On our drone's petrol engine, six M5 × 40 cap screws hold a carbon propeller. Their heads must not crush the laminate, so something has to spread their force.

From the hub's outer face as datum: the hub is 52 mm across and 26 mm thick, with a 10 mm bore and six 5.2 mm holes on a 30 mm circle. The crankshaft's pilot ends 8 mm below that face. The crankshaft's threads begin at the hub's inner face and are 14 mm deep; keep at least 10 mm engaged. The heads are 8.5 mm across, and each screw is tightened to about 4 kN. The propeller passes 15 N m at 7,000 rpm, outdoors. One per aircraft, 40 a year.

Bare heads would press on the carbon with 4,000 N / 35.5 mm² = 113 MPa. One disc under all six spreads their 24,000 N over about 1,590 mm², 15 MPa on average.

The disc is 48 mm across, 2 mm inside the hub's edge all round. At 3 mm it is stiff enough to spread the load between neighbouring screws, and it leaves 40 − 26 − 3 = 11 mm of thread engaged.

It is laser-cut from 6061 sheet and anodised against weather. The six holes are 5.5 mm. The pilot stays below the hub's face, so the disc needs no centre hole and closes the hub's bore against dirt. Being round and flat, it adds no imbalance and fits either way up.

CAD program (CadQuery, mm):

```python
"""Pusher washer."""

import cadquery as cq

CLEAR = {3: 3.4, 4: 4.5, 5: 5.5, 6: 6.6, 8: 8.5}  # clearance holes
PUSHER_HUB = (52, 26)
PUSHER_CIRCLE = 30
ROTOR_WASHER = 3

diameter = PUSHER_HUB[0] - 4
circle = PUSHER_CIRCLE
count = 6
screw = 5

result = (
    cq.Workplane("XY")
    .circle(diameter / 2)
    .polarArray(circle / 2, 45, 360, count)
    .circle(CLEAR[screw] / 2)
    .extrude(ROTOR_WASHER)
)
```
